A thumb grip is needed for the release catch of a server power supply. It sits on a stainless steel tongue, 0.7 thick and 10.6 wide, that sticks out of the module's rear. The tongue is straight for its last 16.6 mm and has a 4 mm hole centred 8 mm from its free end.

Take the tongue's mid-plane as datum. On its inner side, 1.5 mm away and parallel, lies the side of a fitted mains plug; some plugs are 1 mm thicker on that side and arrive from the rear. They must still go in. On the outer side there is 7 mm before the line of the bay wall. The thumb presses inward, normally with about 13 N and at most 30 N, often by feel and in warm exhaust air. A technician must spot it as the part to touch. The grip must never work loose. 200,000 a year.

Moulding the grip over the tongue needs no fastener: plastic fills the 4 mm hole and locks it. The material is orange PC-ABS V0, tough and flame-retardant beside a mains plug.

The plug decides the thickness. Inward, the grip stands 1.4 from the tongue's middle, which leaves 0.1 to the plug and 1.05 of plastic over the steel. Outward it has 2.2, to leave depth for the thumb's dish.

It is 20.3 long and 16.5 high, and runs 4.3 past the tongue's end. That overhang holds a lead-in, 1 mm deep over 4 mm, so a thicker plug pushes the grip aside instead of butting against it; with no steel there, the plastic can be cut that thin.

A dish 10 across and 0.6 deep, with five ribs across the direction of the tongue, lets the thumb find its place. The rear corners are rounded to 7, and the sides have 1° of draft from the tongue's plane.

The part in CadQuery (millimetres):

```python
"""Grip, with x and y as in the module and z from the middle of the tongue's width: the tongue's mid-plane is y = -36, its inner side faces +Y and its free end, at x = 223, points to +X."""

import cadquery as cq

LEAF_T = 0.7
NECK_W = 10.6
GRIP_Y, TONGUE_END, TONGUE_HOLE = -36, 223, (215, 4)
GRIP_X, GRIP_H, GRIP_R = (207, 227.3), 16.5, 7
GRIP_OUT, GRIP_IN, GRIP_LEAD = 2.2, 1.4, (4, 1)  # either side of the tongue's middle; thin inside, so that a plug 22 thick passes and a thicker one rides up the lead-in
DISH_X, DISH_D, DISH_DEPTH, RIBS, RIB_PITCH = 219.3, 10, 0.6, [4, 6, 6.6, 6, 4], 1.4
DRAFT = 1


def make_tongue():
    start = GRIP_X[0] - 0.5
    return (
        cq.Workplane("XZ", origin=(0, GRIP_Y, 0))
        .moveTo((start + TONGUE_END) / 2, 0)
        .rect(TONGUE_END - start, NECK_W)
        .moveTo(TONGUE_HOLE[0], 0)  # keys the grip
        .circle(TONGUE_HOLE[1] / 2)
        .extrude(LEAF_T / 2, both=True)
    )


middle = ((GRIP_X[0] + GRIP_X[1]) / 2, GRIP_Y, 0)
ball = (DISH_D**2 / 4 + DISH_DEPTH**2) / (2 * DISH_DEPTH)
outline = (
    cq.Sketch()
    .rect(GRIP_X[1] - GRIP_X[0], GRIP_H)
    .vertices(">X")
    .fillet(GRIP_R)
    .reset()
    .vertices("<X")
    .fillet(1)
    .reset()
)

outside = cq.Workplane("XZ", origin=middle).placeSketch(outline).extrude(GRIP_OUT, taper=DRAFT)
inside = (
    cq.Workplane(cq.Plane(origin=middle, xDir=(1, 0, 0), normal=(0, 1, 0)))
    .placeSketch(outline)
    .extrude(GRIP_IN, taper=DRAFT)
)
grip = outside.union(inside).faces("<Y or >Y").edges().fillet(0.7)

lead_in = (
    cq.Workplane("XY", origin=(GRIP_X[1], GRIP_Y + GRIP_IN, 0))
    .polyline([(0, 0), (-GRIP_LEAD[0], 0), (0, -GRIP_LEAD[1])])
    .close()
    .extrude(GRIP_H, both=True)
)
dish = cq.Workplane("XY", origin=(DISH_X, GRIP_Y - GRIP_OUT + DISH_DEPTH - ball, 0)).sphere(ball)
grip = grip.cut(lead_in).cut(dish)

for k, length in enumerate(RIBS):
    rib = (
        cq.Workplane("XZ", origin=(DISH_X + (k - 2) * RIB_PITCH, GRIP_Y - GRIP_OUT + DISH_DEPTH + 0.1, 0))
        .slot2D(length, 0.9, 90)
        .extrude(DISH_DEPTH, taper=10)
    )
    grip = grip.union(rib)

result = grip.cut(make_tongue())
```
